Two wheel arms pivot beside each frame rail of a field robot, held between an upper and a lower plate, 100 mm apart. You have the upper one.

Datum: the rail's outer edge, midway between the pivots. The pivots are M20 bolts, 106 mm out from the rail and 67 mm to either side. Each bolt squeezes the plates onto a steel sleeve, 32 mm in diameter. Midway between the pivots, an 8 mm upright web joins the two plates and runs 144 mm out. The rail is straight and its edge is a 5 mm steel flange.

On rough ground an arm loads its hole with 28 kN along the rail, or 19 kN across it. The arms are swung only when the track is reset. Outdoor use. Two per machine, 60 a year.

The 28 kN at each pivot has to get into a rail flange only 5 mm thick, so I want a stiff plate with a long root. The plate meets the rail over 670 mm and is 148 mm wide at the pivots, which just covers the web.

At 10 mm thick, the bolt's bearing pressure is 28,000/(20 × 10) = 140 MPa, and S355 leaves room for shocks. Outside each hole 32 mm of metal remains. The holes are 20.3 mm: a close fit on the M20 bolt limits how far an arm can shift if the clamping ever slips.

Both ends taper back to the rail, so the force fades out along the weld and doesn't stop at a corner. The outer corners are rounded, from 12 to 80 mm. The plate is flat and laser-cut.

The part in CadQuery (millimetres):

```python
"""Upper pivot plate. x runs outward from the robot's centreline, so the rail's outer edge lies at x = 514; y = 0 is midway between the pivots, and z = 0 is the middle of the thickness."""

import cadquery as cq

TRACK = 1240
PIVOT_X, PIVOT_Y, PIVOT_T, PIVOT_D = TRACK / 2, 67, 10, 20
PIVOT_PLATE = [(514, -350), (662, -175, 80), (662, 140, 12), (590, 172, 40), (535, 240, 70), (514, 320)]


def outline(points, thickness):
    """A flat plate through the points, centred on z = 0; a third number rounds that corner."""
    plate = cq.Workplane("XY").polyline([q[:2] for q in points]).close().extrude(thickness / 2, both=True)
    for q in points:
        if len(q) > 2:
            plate = plate.edges("|Z").edges(cq.selectors.NearestToPointSelector((q[0], q[1], 0))).fillet(q[2])
    return plate


def pivot_plate():
    return (
        outline(PIVOT_PLATE, PIVOT_T)
        .faces(">Z")
        .workplane(origin=(0, 0, 0))
        .pushPoints([(PIVOT_X, s * PIVOT_Y) for s in (-1, 1)])
        .hole(PIVOT_D + 0.3)
    )


result = pivot_plate()
```
